- The last piece of a robot arm: tools bolt to it and the wrist's final gear turns it.
- Datum: the gear's output face, z = 0, tool side positive; angles from the tool's pin.
- Gear output: 70 mm register, 7 mm high, with fixed screw heads round it that reach up to z = -4; sixteen M3 threads on a 62 mm circle every 22.5° from 0°, 6 mm deep, of which this piece uses the eight that lie every 45° from 22.5°; a 3 mm pin on that circle at 101.25°.
- Tool: ISO 9409-1-63-4-M6. Four M6 screws on a 63 mm circle at 45°, 135°, 225° and 315°, a 6 mm pin at 0°, centring on an 80 mm outside diameter. Some tools use a second pin at 180°.
- The tool face lies at z = 11.
- Hand cables, 5 mm thick, pass through the centre.
- Load: 10 kg, centred 150 mm in front; gear torque up to 65 N m.
- Operators change tools often. 400 a year.

Two bolt circles of almost the same size, 62 and 63 mm, have to share one 80 mm disc. The eight holes for the gear's screws lie halfway between the tool's screws and pins, 22.5° apart, which leaves about 6 mm of metal between them and the tool's holes.

The M3 heads must sink below the tool face. Counterbores 6.5 mm across and 5 mm deep leave 6 mm under each head. The eight screws, class 12.9, hold 8 × 3.5 kN × 0.15 × 0.031 m = 130 N m by friction, twice the gear's 65 N m.

C45 is used because the M6 threads and pin holes see frequent tool changes that would wear aluminium. The gear's output lies right behind the M6 holes. With threads through the full 11 mm, a tool screw that reaches in further would push the flange off the gear and overload the M3 screws. So the threads end 9 mm deep, cut with a bottoming tap, and only the 5 mm core hole goes on through the last 2 mm. A screw that is too long jams at the thread's end, in the flange's own metal and short of the gear. It then leaves the tool loose under its head, so the operators' manual must limit the reach to 8 mm. The piece is turned, so the 70 mm recess for the gear and the 80 mm outside for the tool share one axis. The cable bore is 17 mm with eased edges, and the surface is blackened against rust.

The model, in CadQuery:

```python
"""Tool flange."""

import math
import cadquery as cq

LEAD_IN = 0.5
CLEARANCE = {2.5: 2.7, 3: 3.4, 4: 4.5, 5: 5.5, 6: 6.6, 10: 11}
OUT_PCD, OUT_D, PLATE = 62, 70, 6  # of the small actuator
OUTPUT_HOLES = 16
PILOT = 2  # depth of the registers
DOWEL_D = 3
DOWEL_ANGLE = 90
TOOL_FLANGE = 11
TOOL_D, TOOL_BORE, TOOL_PCD = 80, 17, 63
TOOL_THREAD, TOOL_CORE = 9, 5  # depth of the M6 threads, whose end stops a long screw short of the gear, and their core hole

FLANGE_CLOCK = 180 / OUTPUT_HOLES  # the flange takes every second hole of its output, clear of the tool's holes

r, pilot, bore = TOOL_D / 2, OUT_D / 2, TOOL_BORE / 2
outside = [(r - LEAD_IN, -PILOT), (r, LEAD_IN - PILOT), (r, TOOL_FLANGE - LEAD_IN), (r - LEAD_IN, TOOL_FLANGE)]
inside = [(pilot + LEAD_IN, -PILOT), (pilot, LEAD_IN - PILOT), (pilot, 0), (bore + LEAD_IN, 0), (bore, LEAD_IN), (bore, TOOL_FLANGE - 1), (bore + 1, TOOL_FLANGE)]

dowel = math.radians(DOWEL_ANGLE + FLANGE_CLOCK)

flange = (
    cq.Workplane("XZ")
    .polyline(outside + inside[::-1])
    .close()
    .revolve(360, (0, 0, 0), (0, 1, 0))
)

flange = (
    flange.faces(">Z")
    .workplane(origin=(0, 0, 0))
    # screws and dowel to the gear's output
    .polarArray(OUT_PCD / 2, 22.5, 360, 8)
    .cboreHole(CLEARANCE[3], 6.5, TOOL_FLANGE - PLATE)
    .pushPoints([(OUT_PCD / 2 * math.cos(dowel), OUT_PCD / 2 * math.sin(dowel))])
    .hole(DOWEL_D)
    # threads and pins for the tool
    .polarArray(TOOL_PCD / 2, 45, 360, 4)
    .cboreHole(TOOL_CORE, 6, TOOL_THREAD)
    .polarArray(TOOL_PCD / 2, 0, 360, 2)
    .hole(6)
)

result = flange
```
